This upright carries the hinge side of a glass cabinet door weighing 15 kg. Work from its outer edge (x inward), the door's face (z back) and mid-height.

The pane is 5 thick and 1,635 high. Its edge is at x 64 and its front at z 6.6. It is bonded with a bead 15 wide and 2 thick, and needs 2 mm beds under and over it; its whole weight, 94 N at x 299, comes on this side, and so do the far upright and its handle, about 26 N at x 560, as only the pane joins them to this one. The door opening is 1,648 high, with a 2.5 washer below the door.

Upright 6 mm hinge pins come out of both ends at x 9, z 9. Their brackets are welded inside, within 70 of each end. The fixed post's front is at z 22, and the door must swing past it. Rubber buffers 12 across meet the door at x 51, z 17.5, centred about 6 from each end. Keep the stile under 100 wide for the view. Indoors, painted; 2,000 a year.

A folded section gives stiffness, a safe glass edge and room for the hinges in one piece. I use 1.52 mm DC01, punched, hemmed, folded and powder coated, 82 mm wide, 18 deep and 1,642 high.

The inner edge is hemmed back by 18 mm. The hem is 4.6 mm thick, so a 2 mm bead on it puts the pane at z 6.6. Flanges close both ends. Each has a toe under or over the pane, so the glass stands on steel, and a 9 mm lip between x 39 and 79 that meets the buffer and stiffens the toe. The adhesive has to keep the pane and the far upright from tipping: about 34 N·m round the toe, or a peak shear of 0.005 MPa along the bead, which is little.

The outer edge has a 9 mm return for stiffness, but it stops 72 mm from each end to leave room for the brackets. There the edge is square, and its back corner would swing at 12.7 mm from the pin, with the post at 13. Cutting the last 70 mm back by 2 mm brings that to 11.4. The corner of the end flange then swings widest, at 11.6, and leaves 1.4 mm. The pin holes are 6.3 mm, drilled after folding.

CAD program (CadQuery, mm):

```python
"""Hinge stile."""

import cadquery as cq

SHEET = 1.52
BEND_R = 1.6
RELIEF = 3.9
SLIT = 2
SEAM = 0.2
LIP = 9  # returned edges
DOOR_H = 1642
DOOR_D = 18
STILE_W = 82
STILE_END = 70
STILE_LIP = (39, 61)
HEM = 18
BOND_W, BOND_T = 15, 2
GLASS_Z = 3 * SHEET + BOND_T
HINGE_IN = 9
PIN_HOLE = 6.3
SWING_CUT = 2
BOTH = (-1, 1)


def bend(plane, path, t, start, end, r=BEND_R):
    """A length of bent sheet, from start to end along the plane's normal.

    The path runs along the outer face and turns left, with the metal on its left.
    """
    points = [cq.Vector(*p) for p in path]
    runs = [(b - a).normalized() for a, b in zip(points, points[1:])]
    left = [cq.Vector(-d.y, d.x) for d in runs]
    normals = list(zip(left[:1] + left, left + left[-1:]))
    across = [p + (m + n) * (t / (1 + m.dot(n))) for p, (m, n) in zip(points, normals)]

    base = cq.Workplane(plane).workplane(offset=start)
    outline = [(p.x, p.y) for p in points + across[::-1]]
    strip = base.polyline(outline).close().extrude(end - start)
    for outer, inner in list(zip(points, across))[1:-1]:
        for corner, radius in ((inner, r), (outer, r + t)):
            middle = base.plane.toWorldCoords((corner.x, corner.y, (end - start) / 2))
            strip = strip.edges(cq.selectors.NearestToPointSelector(middle.toTuple())).fillet(radius)
    return strip


def block(xs, ys, zs):
    """A box between two values of x, of y and of z."""
    low = tuple(min(v) for v in (xs, ys, zs))
    size = [abs(b - a) for a, b in (xs, ys, zs)]
    return cq.Workplane("XY").box(*size, centered=False).translate(low)


def stile():
    """About its outer edge: the face lies at z = 0, and the pane is bonded on the hem."""
    end, inside, (lip_from, lip_to), hem_r = DOOR_H / 2, SHEET + SEAM, STILE_LIP, 1.5 * SHEET
    strip = bend("XZ", [(LIP, DOOR_D), (0, DOOR_D), (0, 0), (lip_to + SLIT, 0)], SHEET, RELIEF - end, end - RELIEF)
    hem_x = STILE_W - hem_r
    hem = (
        cq.Workplane("XZ")
        .moveTo(lip_to + SLIT, 0)
        .lineTo(hem_x, 0)
        .threePointArc((STILE_W, hem_r), (hem_x, 2 * hem_r))
        .lineTo(STILE_W - HEM, 2 * hem_r)
        .lineTo(STILE_W - HEM, 2 * hem_r - SHEET)
        .lineTo(hem_x, 2 * hem_r - SHEET)
        .threePointArc((STILE_W - SHEET, hem_r), (hem_x, SHEET))
        .lineTo(lip_to + SLIT, SHEET)
        .close()
        .extrude(end, both=True)
    )
    strip = strip.union(hem)
    for s in BOTH:  # the return stops short of the hinges
        strip = strip.cut(block((0, LIP), (s * (end - STILE_END - SLIT), s * end), (DOOR_D - RELIEF, DOOR_D)))
        strip = strip.union(block((0, SHEET), (s * (end - STILE_END), s * (end - inside)), (RELIEF, DOOR_D)))

    # end flange; its lip meets the buffer, its toe holds the pane
    cap = [(end - RELIEF, 0), (end, 0), (end, DOOR_D), (end - LIP, DOOR_D)]
    closure = (
        bend("YZ", cap[:3], SHEET, RELIEF, lip_to)
        .union(block((inside, RELIEF), (end - SHEET, end), (RELIEF, DOOR_D)))
        .cut(block((lip_from - SLIT, lip_to), (end - SHEET, end), (DOOR_D - RELIEF, DOOR_D)))
        .union(bend("YZ", cap, SHEET, lip_from, lip_to))
        .union(bend("YZ", [(end, GLASS_Z), *cap[2:]], SHEET, lip_to, STILE_W - HEM + BOND_W))
    )
    return strip.union(closure).union(closure.mirror("XZ"))


hinge_stile = stile()
for s in BOTH:  # beside the hinges the edge is square, and is cut back to swing past the post
    hinge_stile = hinge_stile.cut(
        block((0, SHEET), (s * (DOOR_H / 2 - STILE_END), s * DOOR_H / 2), (DOOR_D - SWING_CUT, DOOR_D))
    )
pins = cq.Workplane("XZ").center(HINGE_IN, HINGE_IN).circle(PIN_HOLE / 2).extrude(DOOR_H / 2, both=True)

result = hinge_stile.cut(pins)
```
